Under the back of a wide oak cabinet runs a rail that carries the bottom board and holds the lighting driver. We need 300 a year.

Take sizes in mm from the cabinet's centre line, front and floor. The side panels' inner faces are at 928 either way; each takes two 8 mm dowels at heights 27.5 and 59.5. The bottom's underside is at 84, with five 8 mm dowels at 0, 390 and 780 either way. All dowels lie at depth 359.5 and go 23 into the rail. Two dividers stand on the bottom at 294.5 either way.

The rail stands on two knock-in glides, 16 across and 3 high, with 5 x 12 stems. Together they may carry 1,500 N. The driver's 3.5 mm screws enter from behind at 88 either way, height 40, and go 14 into the rail; it needs the space behind depth 372. A lamp lead with a 5 mm plug passes through at 875 to the right, height 77.

A long, straight member with holes only is best cut from planed strip. I choose oak, 1,856 long, 81 high and 19 thick, crosscut and bored in a jig. The height fills the space between the glides and the bottom board. At 19 thick, an 8 mm dowel has 5.5 mm of wood on each side, and the rear face at 369 leaves the driver its room.

The glides go directly below the dividers, so the load passes straight down and does not bend the rail. At 750 N each, they press on the wood with 750 / 181 = 4.1 MPa.

Dowel holes are 24 deep, 1 more than the dowels need, for glue. The driver's pilot holes stop at 15, so its screws do not come through the front. A 6 mm hole passes the lead's plug.

The part in FreeCAD (millimetres):

```python
"""Rear rail.

x counts from the cabinet's centre line and z from the floor;
y counts back from the rail's front face, which lies at depth 350.
"""

import FreeCAD as App
import Part
from FreeCAD import Vector

WIDTH = 1900
FRAME_W = 65
T = 19
SIDE_INSET = 3
GAP = 3
BAY = (WIDTH - 2 * FRAME_W - GAP) / 3
SIDE_X = WIDTH / 2 - SIDE_INSET - T        # inner face of a side
BOTTOM_Z = 84
GLIDE_H = 3
STEM_D = 5
STEM_L = 12
PITCH = 32
PAIR = (-PITCH / 2, PITCH / 2)
DOWEL_D = 8
IN_EDGE = 23
GLUE_ROOM = 1
LONG_DOWEL_X = (-780, -390, 0, 390, 780)
RAIL_DOWEL_Z = [(GLIDE_H + BOTTOM_Z) / 2 + p for p in PAIR]
PILOT = 2.5
PILOT_DEEP = 15
PLINTH_LED_L = 1700
LEAD_HOLE = 6
PLINTH_LEAD = (PLINTH_LED_L / 2 + 25, BOTTOM_Z - 7)
DRIVER_Z = 40
DRIVER_SCREW_X = (-88, 88)
HANDS = (-1, 1)


def make_plinth():
    plinth = Part.makeBox(
        2 * SIDE_X, T, BOTTOM_Z - GLIDE_H, Vector(-SIDE_X, 0, GLIDE_H)
    )
    top_dowels = [
        Part.makeCylinder(
            DOWEL_D / 2, IN_EDGE + GLUE_ROOM,
            Vector(x, T / 2, BOTTOM_Z), Vector(0, 0, -1)
        )
        for x in LONG_DOWEL_X
    ]
    end_dowels = [
        Part.makeCylinder(
            DOWEL_D / 2, IN_EDGE + GLUE_ROOM,
            Vector(s * SIDE_X, T / 2, z), Vector(-s, 0, 0)
        )
        for s in HANDS
        for z in RAIL_DOWEL_Z
    ]
    lead_x, lead_z = PLINTH_LEAD
    lead_hole = Part.makeCylinder(
        LEAD_HOLE / 2, T, Vector(lead_x, 0, lead_z), Vector(0, 1, 0)
    )
    glide_holes = [
        Part.makeCylinder(
            STEM_D / 2, STEM_L + 1, Vector(s * BAY / 2, T / 2, GLIDE_H)
        )
        for s in HANDS
    ]
    return plinth.cut(top_dowels + end_dowels + [lead_hole] + glide_holes)


driver_pilots = [
    Part.makeCylinder(
        PILOT / 2, PILOT_DEEP, Vector(x, T, DRIVER_Z), Vector(0, -1, 0)
    )
    for x in DRIVER_SCREW_X
]
rail = make_plinth().cut(driver_pilots)

result = rail
Part.show(result)
```
